Three motor leads run along the top of each arm of a quadcopter, below the propeller. They need a cover that keeps them together and away from the blades.

1. Distances are along the arm from the frame's centre. The arm's top is flat, and at least 7.6 mm wide out to 92 mm.
2. A plate ends at 38 mm. The motor, 28 mm across, is centred at 112.5 mm.
3. Each lead is 20 AWG, about 1.8 mm thick with its insulation.
4. The arm is highly stressed, so it may not be drilled or notched for this.
5. The cover meets propeller wash, grit and crashes, but carries no load.
6. We need 12,000 a year.

The section is the same from end to end, so at 12,000 a year an extruded tube, sawn to length, is a cheap way to make it. Polycarbonate takes knocks without shattering.

The leads lie side by side and need about 5.4 × 1.8 mm. A flat tube 3.7 mm high with 0.6 mm walls leaves 2.5 mm of height inside. It is about 9.4 mm across at its widest and narrows to a base that is flat for about 7.8 mm, close to the width of the arm's flat. The flat base takes double-sided tape, so the arm needs no holes.

A length of 50 mm, starting 42 mm out, leaves 4 mm to the plate and 6.5 mm to the motor, where the leads can bend. Five shallow flutes run along the top. The tube is closed, so the leads must be threaded through before they are soldered.

The part in OpenSCAD (millimetres):

```openscad
/*
Wire cover. A flat tube for the three motor leads, taped to the arm.
It runs along +x from its inner end at x = 0, which lies 42 mm from the frame's centre; its taped base is on z = 0.
*/

$fn = 96;
eps = 0.01;

COVER_L = 50;
COVER_WALL = 0.6;
COVER = [[4.1, 0, 0.3], [4.9, 1.5, 1.5], [3.6, 3.7, 1.6]];  // x, y, corner radius
COVER_FLUTES = 5;
FLUTE_PITCH = 1;
FLUTE_W = 0.8;
FLUTE_DEPTH = 0.1;
INNER_R = 0.3;  // smallest corner radius of the bore

function unit(v) = v / norm(v);

// The mirror image of an outline that runs toward -x, followed by the outline reversed.
function both_ends(half) = concat(
    [for (p = half) [-p[0], p[1], p[2]]],
    [for (i = [len(half) - 1 : -1 : 0]) half[i]]
);

// The arc that rounds corner p between its neighbours a and b.
function corner(a, p, b, r) =
    let (
        u = unit(a - p),
        v = unit(b - p),
        angle = acos(u * v),
        centre = p + unit(u + v) * r / sin(angle / 2),
        start = p + u * r / tan(angle / 2) - centre,
        from = atan2(start[1], start[0]),
        sweep = sign(cross(p - a, b - p)) * (180 - angle),
        steps = ceil($fn * abs(sweep) / 360)
    )
    [for (i = [0 : steps])
        let (t = from + sweep * i / steps)
        centre + r * [cos(t), sin(t)]];

// A face through the points, with each corner rounded by its own radius.
module outline(points) {
    n = len(points);
    xy = [for (p = points) [p[0], p[1]]];
    polygon([
        for (i = [0 : n - 1])
            each corner(xy[(i + n - 1) % n], xy[i], xy[(i + 1) % n], points[i][2])
    ]);
}

module cover_section() {
    skin = both_ends(COVER);
    difference() {
        outline(skin);
        offset(r = INNER_R)
            offset(delta = -COVER_WALL - INNER_R)
                outline(skin);
        for (i = [0 : COVER_FLUTES - 1])
            translate([(i - (COVER_FLUTES - 1) / 2) * FLUTE_PITCH, COVER[len(COVER) - 1][1]])
                polygon([
                    [-FLUTE_W / 2, 0], [0, -FLUTE_DEPTH], [FLUTE_W / 2, 0],
                    [FLUTE_W / 2, eps], [-FLUTE_W / 2, eps]
                ]);
    }
}

module cover() {
    rotate([90, 0, 90])
        linear_extrude(height = COVER_L)
            cover_section();
}

cover();
```
